- Job: the lower end of an aircraft door hinge's upright shaft. It turns in a fuselage bush, carries an arm below it and joins a tube above.
- Datum: the bush's upper face, which takes the thrust. Distances run down (outward) or up.
- Bush: 19.05 mm bore, 12.7 long, flange 28.6 across, bore chamfered 0.6 at the datum.
- Arm: clamp slot from 41.2 to 60.2 down, two flats 14.23 apart within an 18.89 circle, corner radii 4.93, edges chamfered 0.7. A 10-32 bolt enters square to the flats at 50.7 down. Its plain shank ends 3.3 from the axis, and it needs a thread there.
- Tip: 11.115–11.135 across, from 60.2 to 71.6 down, below the arm.
- Tube: 24.13 bore, lower end 75.6 up, 7.94 cross hole at 90.9 up, 67.07° clockwise from the flats, seen from above. Unbolted, the spigot must slide 73 further in.
- Loads: 150 N m of torque, 900 N down, 229 N m of bending from the arm.
- Wet surroundings; water running down the tube must get out.
- Room: 80 mm below the datum.
- 400 a year.

Bending decides the steel. In a 19 mm journal, 229 N m gives 229,000 / 673 = 340 MPa, and the flatted land is weaker still. I use 420 stainless hardened to about 44 HRC, turned from bar, milled at the land, then ground on journal, shank and tip.

The journal is held to 18.995–19.019 mm for the bush, and a 27.9 mm flange takes the thrust. The land is 14.17 across flats, 0.06 under the slot, so the clamp can close on it. A 0.6 mm radius eases its root and clears the slot's 0.7 mm chamfer. A 1 mm radius would overlap the chamfer's edge by 0.04 mm, and the clamp would bear on the radius before the flats. The tapped cross hole is opened to 5 mm for its first 4.8 mm, which keeps the bolt's thread out of the shear plane.

The 24.09 mm shank ends 105 up, 14 mm past the bolt's axis. Its 15 mm bore saves weight but stops 11 mm short of the flange face, leaving the journal solid. A 7.2 mm cross hole, 9 mm above that face, breaks into the bore's floor and drains it.

The part in FreeCAD (millimetres):

```python
"""Lower spigot, drawn upside down: z = 0 is the datum and z runs down.

LOWER_BOLT_Z counts up, and HEAD_IN down, from a level 26.8 mm below the datum.
"""

import math
import FreeCAD as App
import Part
from FreeCAD import Vector

BREAK = 0.4
SHANK_D, FLANGE_D, FLANGE_T, FLANGE_R, TIP_D, TIP_R = 24.09, 27.9, 1.5, 1.6, 11.12, 1.2
JOURNAL_D, JOURNAL_L, JOURNAL_R = 19, 41.2, 0.5  # for a 3/4 in bearing
LAND_D, LAND_W, LAND_R, LAND_H, LAND_ROOT_R = 18.83, 14.17, 4.9, 19, 0.6  # drive land: two flats, two arcs, four corner radii; its root clears the slot's 0.7 chamfer
SPIGOT_BORE, SINK_D, LEAD_IN = 15, 16.3, 0.8  # blind bore with a 60 degree centre
LOWER_SPIGOT = dict(shank=105, bore=94, tip=11.4, far=-90)  # the bore drains into the spare hole
SPARE_D, SPARE_Z = 7.2, 9
LOWER_BOLT_Z = 117.7
BOLT_ANGLE = -67.07
END = dict(d=7.92, pitch=25.4 / 24, grip=50.8, thread=11.9, head=(14, 3.8), nut=(12.7, 9.1), washer=14.3, hole=7.94)
LAND_BOLT = dict(d=4.82, pitch=25.4 / 32, grip=11.1, thread=8.2, head=(8.7, 2.6), washer=9, hole=5)
LAND_PLAIN = 4.8
HEAD_IN = 14.4


def across(z, angle):
    """A place on the axis whose z points outward at that angle."""
    a = math.radians(angle)
    return App.Placement(Vector(0, 0, z), App.Rotation(Vector(0, 0, 1), Vector(math.cos(a), math.sin(a), 0)))


def rim(shape, d, z):
    """Picks the circular edge of that diameter at that height."""
    return [e for e in shape.Edges
            if isinstance(e.Curve, Part.Circle)
            and abs(e.Curve.Radius - d / 2) < 1e-3 and abs(e.Curve.Center.z - z) < 1e-3]


def point(d):
    """The length of a 140 degree drill's point."""
    return d / 2 * math.tan(math.radians(20))


LOWER_FLANGE_Z = JOURNAL_L - HEAD_IN
LOWER_SPIGOT_HOLES = [(LOWER_FLANGE_Z - LOWER_BOLT_Z, END["hole"], -BOLT_ANGLE), (-SPARE_Z, SPARE_D, -BOLT_ANGLE)]
sizes = LOWER_SPIGOT
holes = LOWER_SPIGOT_HOLES

# z = 0 is the flange's bearing face.
shank, land_top = sizes["shank"], JOURNAL_L + LAND_H
top = land_top + sizes["tip"]
floor = sizes["bore"] - shank
sink = (SINK_D - SPIGOT_BORE) / 2 / math.tan(math.radians(30))
outside = [(SHANK_D, -shank), (SHANK_D, -FLANGE_T), (FLANGE_D, -FLANGE_T), (FLANGE_D, 0), (JOURNAL_D, 0),
           (JOURNAL_D, land_top), (TIP_D, land_top), (TIP_D, top)]
bore = [(0, top), (0, floor + point(SPIGOT_BORE)), (SPIGOT_BORE, floor), (SPIGOT_BORE, sink - shank), (SINK_D, -shank)]

y = LAND_W / 2
x = math.sqrt((LAND_D / 2) ** 2 - y ** 2)
p1, p2 = Vector(x, -y, JOURNAL_L), Vector(x, y, JOURNAL_L)
p3, p4 = Vector(-x, y, JOURNAL_L), Vector(-x, -y, JOURNAL_L)
outline = Part.Wire([
    Part.Arc(p1, Vector(LAND_D / 2, 0, JOURNAL_L), p2).toShape(),
    Part.LineSegment(p2, p3).toShape(),
    Part.Arc(p3, Vector(-LAND_D / 2, 0, JOURNAL_L), p4).toShape(),
    Part.LineSegment(p4, p1).toShape(),
])
land = Part.Face(outline).extrude(Vector(0, 0, LAND_H))
land = land.makeFillet(LAND_R, [e for e in land.Edges if e.BoundBox.ZLength > LAND_H / 2])

around_land = Part.makeCylinder(JOURNAL_D, LAND_H, Vector(0, 0, JOURNAL_L)).cut(land)
root = [e for e in around_land.Edges
        if abs(e.CenterOfMass.z - JOURNAL_L) < 1e-3 and e.Length < JOURNAL_D]  # the inner outline only
around_land = around_land.makeFillet(LAND_ROOT_R, root)

profile = [Vector(d / 2, 0, z) for d, z in outside + bore]
spigot = Part.Face(Part.makePolygon(profile + profile[:1])).revolve(Vector(0, 0, 0), Vector(0, 0, 1), 360)
spigot = spigot.makeChamfer(LEAD_IN, rim(spigot, SHANK_D, -shank))
spigot = spigot.makeFillet(FLANGE_R, rim(spigot, SHANK_D, -FLANGE_T))
spigot = spigot.makeFillet(JOURNAL_R, rim(spigot, JOURNAL_D, 0))
spigot = spigot.makeFillet(TIP_R, rim(spigot, TIP_D, land_top))
spigot = spigot.makeChamfer(BREAK, rim(spigot, TIP_D, top))

spigot = spigot.cut(around_land)

land_hole = Part.makeCylinder(LAND_BOLT["d"] / 2, 2 * FLANGE_D, Vector(0, 0, -FLANGE_D))
land_plain = Part.makeCylinder(LAND_BOLT["hole"] / 2, LAND_PLAIN, Vector(0, 0, LAND_W / 2 - LAND_PLAIN))
for tool in (land_hole, land_plain):
    tool.Placement = across(JOURNAL_L + LAND_H / 2, sizes["far"])
    spigot = spigot.cut(tool)
for z, d, angle in holes:
    tool = Part.makeCylinder(d / 2, 2 * FLANGE_D, Vector(0, 0, -FLANGE_D))
    tool.Placement = across(z, angle)
    spigot = spigot.cut(tool)

result = spigot.removeSplitter()
Part.show(result)
```
